This part closes the back of a pump's oil-filled crankcase. Measure from the crankshaft axis. The opening is 103 mm wide, with its roof at +49.5 mm in the middle and its floor at -47 mm, and its corners are cut off. The flange around it reaches 58 mm either side, and from +55.4 to -53.5 mm. In its corners are four M6 threads, 11.5 mm deep, at ±51 mm across and at heights of +43 and -46.5 mm.

Oil stands at about shaft height and splashes hard, but there's no pressure since the case is vented. The owner must see the level through a G3/4 sight glass and drain the oil through a G1/4 plug that seals on a 13 × 2 mm O-ring, both from behind. Wash water hits the outside. 8,000 a year.

At 8,000 a year a die casting gives the plate, bosses and pads in one shot, so I use A380, then face, groove and thread it and powder coat the outside.

The plate is 4.5 mm at the rim and 3 mm inside the opening, where it only keeps oil in. Two bosses, 10 mm high from the joint, give the sight glass 8.5 mm of thread and the drain 7 mm. The sight glass sits at shaft height. The drain is 36 mm below, and the lower edge of its hole is about 4 mm above the floor, so a little oil stays behind. A recess 1.5 mm deep around the drain holds its O-ring.

A groove 1.5 mm deep follows the opening and squeezes a 2 mm cord by a quarter. Its corners are rounded so that the cord can follow, and it passes inside the screws, which therefore need no seals. Pads raise the screw seats to 6.2 mm, so M6 × 16 screws enter the crankcase by 9.8 mm.

CAD program (FreeCAD, mm):

```python
"""Rear cover."""

import math

import FreeCAD as App
import Part
from FreeCAD import Vector

CORE_DRAFT = 2.5
STOCK = 0.5
GROOVE_H = 1.5
G_1_4, G_3_4 = (13.16, 1.337, 11.8), (26.44, 1.814, 24.5)  # ISO 228
BELLY_Z = -30
REAR_FLANGE = (57, 50, 55.2, -53.5, 8)
ROOM = (51.5, 30, 40, 46.5, 49.5, 43.5, -47)
REAR_SCREWS = [(x, z) for z in (43, -46.5) for x in (-51, 51)]
REAR_T, REAR_PAD, REAR_DISH, REAR_BOSS, GAUGE_Z, DRAIN_Z, DRAIN_SEAT = 4.5, 6.2, 2, 10, 0, -36, (18.5, GROOVE_H)
REAR_GROOVE = (2.2, 2.5)  # middle from the opening, width


def mirrored(corners):
    return [(-u, v) for u, v in corners[::-1]]


def core_pin(d, depth, lean):
    return Part.makeCone(d / 2 - depth * lean, d / 2 + 2 * lean, depth + 2, Vector(0, 0, -depth))


def rounded(arcs, grow, z):
    """A convex wire of tangent arcs (centre, radius, first and last normal), grown all round."""
    points = []
    for centre, radius, first, last in arcs:
        middle = (first + last).normalize()
        points.append([centre + n * (radius + grow) + Vector(0, 0, z) for n in (first, middle, last)])
    edges = []
    for arc, following in zip(points, points[1:] + points[:1]):
        edges.append(Part.Arc(*arc).toShape())
        if arc[2].distanceToPoint(following[0]) > 1e-6:
            edges.append(Part.LineSegment(arc[2], following[0]).toShape())
    return Part.Wire(edges)


def rear_opening(grow, z=0):
    """The crankcase's rear opening with its corners bridged, grown all round; the cover's y points down."""
    half, shoulder, roof, eave, crown, sump, floor = ROOM
    side = [(roof, -eave), (half, -shoulder), (half, -BELLY_Z), (sump - 1, -floor)]
    top = (0, -crown - 1)
    corners = [Vector(u, v, 0) for u, v in [top, *side, *mirrored(side)]]
    normals = [
        (b - a).cross(Vector(0, 0, 1)).normalize()
        for a, b in zip(corners, corners[1:] + corners[:1])
    ]
    arcs = []
    for i, corner in enumerate(corners):
        radius = 200 if i == 0 else 7
        first, last = normals[i - 1], normals[i]
        centre = corner - (first + last) * (radius / (1 + first.dot(last)))
        arcs.append((centre, radius, first, last))
    return rounded(arcs, grow, z)


def rear_plate(grow, z=0):
    half, eave, crown, floor, radius = REAR_FLANGE
    half = half + 0.6
    rise = crown - eave
    roof_r = (half**2 + rise**2) / (2 * rise)
    roof = Vector(0, roof_r - crown, 0)
    u = half - radius
    corner = Vector(u, roof.y - math.sqrt((roof_r - radius) ** 2 - u**2), 0)
    right = (corner - roof).normalize()
    left = Vector(-right.x, right.y, 0)
    arcs = [
        (corner, radius, right, Vector(1, 0, 0)),
        (Vector(u, -floor - radius, 0), radius, Vector(1, 0, 0), Vector(0, 1, 0)),
        (Vector(-u, -floor - radius, 0), radius, Vector(0, 1, 0), Vector(-1, 0, 0)),
        (Vector(-u, corner.y, 0), radius, Vector(-1, 0, 0), left),
        (roof, roof_r, left, right),
    ]
    return rounded(arcs, grow, z)


def drafted(outline, grow, height, draft, radius):
    """An outline raised with draft, its top edges rounded."""
    shrink = height * math.tan(math.radians(draft))
    solid = Part.makeLoft([outline(grow), outline(grow - shrink, height)], True, True)
    top = max(solid.Faces, key=lambda f: f.CenterOfMass.z)
    return solid.makeFillet(radius, top.Edges)


def rear_casting():
    top = REAR_BOSS + STOCK
    part = drafted(rear_plate, 0, REAR_T + STOCK, CORE_DRAFT, 1)
    dish = drafted(rear_opening, -1, REAR_DISH, 10, 0.8)
    part = part.cut(dish).translated(Vector(0, 0, -STOCK))
    for z, thread in ((GAUGE_Z, G_3_4), (DRAIN_Z, G_1_4)):
        r = thread[0] / 2 + 4.5
        boss = Part.makeCone(r + 0.4, r, top - 2, Vector(0, -z, 2))
        part = part.fuse(boss)
        foot = Vector(0, -z, REAR_T)
        edge = min(part.Edges, key=lambda e: e.CenterOfMass.distanceToPoint(foot))
        part = part.makeFillet(1, [edge])
    for x, z in REAR_SCREWS:
        pad = Part.makeCone(5.9, 5.7, 3, Vector(0, 0, -3))
        part = part.fuse(pad.translated(Vector(x, -z, REAR_PAD)))
        part = part.cut(core_pin(7.4, REAR_PAD + 2, 0.07).translated(Vector(x, -z, REAR_PAD)))
    return part


middle, width = REAR_GROOVE
groove = (
    Part.Face(rear_opening(middle + width / 2))
    .extrude(Vector(0, 0, GROOVE_H))
    .cut(Part.Face(rear_opening(middle - width / 2)).extrude(Vector(0, 0, GROOVE_H)))
)

seat_d, seat_h = DRAIN_SEAT
gauge_hole = Part.makeCylinder(G_3_4[0] / 2, REAR_BOSS + 2, Vector(0, -GAUGE_Z, -1))
drain_hole = Part.makeCylinder(G_1_4[0] / 2, REAR_BOSS + 2, Vector(0, -DRAIN_Z, -1))
drain_seat = Part.makeCylinder(seat_d / 2, seat_h + 1, Vector(0, -DRAIN_Z, REAR_BOSS - seat_h))

result = (
    rear_casting()
    .common(Part.makeBox(150, 150, REAR_BOSS, Vector(-75, -75, 0)))
    .cut(groove)
    .cut(gauge_hole)
    .cut(drain_hole)
    .cut(drain_seat)
    .removeSplitter()
)
Part.show(result)
```
